Two of these join each foot of a machine bed to its box beam. Take the beam's lower outer corner, rounded to 12 mm, as the datum. The foot plate's top lies 47 mm below it and runs from 100 mm inboard to 90 mm outboard. A levelling screw carries the foot 52 mm outboard, with up to 17 kN on the pair. Sheet covers hang beside the beam down to 88 mm above the datum, and a spanner must reach the screw between the two pieces. The bed stands indoors on concrete. With 20 feet to a bed, 4,000 are needed a year.

Because the screw stands outside the beam, the foot wants to bend upward around the beam's corner. A flat piece on edge, wrapped round that corner, resists this best. It is laser-cut from 12 mm S235 plate, which needs no tool and no bend.

One arm runs 95 mm under the beam, the other 53 mm up its side, well below the covers. The inner corner has a 6 mm radius, so it clears the beam's 12 mm one. The base is 180 mm long and leaves 5 mm of foot plate at each end for weld. Its outer edge slopes down to a 12 mm high toe, which gives the spanner room.

The weakest section is where the beam's flat underside begins, 64 mm from the screw and 47 mm deep. If the side weld carried nothing, stress there would be 8,500 × 64 / (12 × 47² / 6) = 123 MPa, about half of yield.

The part in FreeCAD (millimetres):

```python
"""Foot gusset. Cradles the beam's corner; its origin is that corner."""

import FreeCAD as App
import Part
from FreeCAD import Vector

BEAM_W, BEAM_H, BEAM_Y, BEAM_Z = 120, 160, 300, 187
BEAM_OUT = BEAM_Y + BEAM_W / 2
BEAM_BOTTOM = BEAM_Z - BEAM_H / 2
RIB_T = 12
FOOT_T = 20
FOOT_Z = 40
FOOT_TOP = FOOT_Z + FOOT_T
GUSSET_TOP = 160
GUSSET_TOE = 445
GUSSET_HEEL = 265
Z = Vector(0, 0, 1)


def outline(points):
    corners = [Vector(x, y, 0) for x, y in points]
    return Part.Face(Part.makePolygon(corners + corners[:1]))


toe, heel, foot, top = BEAM_OUT - GUSSET_TOE, BEAM_OUT - GUSSET_HEEL, FOOT_TOP - BEAM_BOTTOM, GUSSET_TOP - BEAM_BOTTOM
part = outline([(toe, foot), (heel, foot), (heel, 0), (0, 0), (0, top), (-RIB_T, top), (toe, foot + RIB_T)]).extrude(Z * RIB_T)
corner = [e for e in part.Edges if e.CenterOfMass.distanceToPoint(Z * (RIB_T / 2)) < 1e-6]
part = part.makeFillet(RIB_T / 2, corner)

result = part
Part.show(result)
```
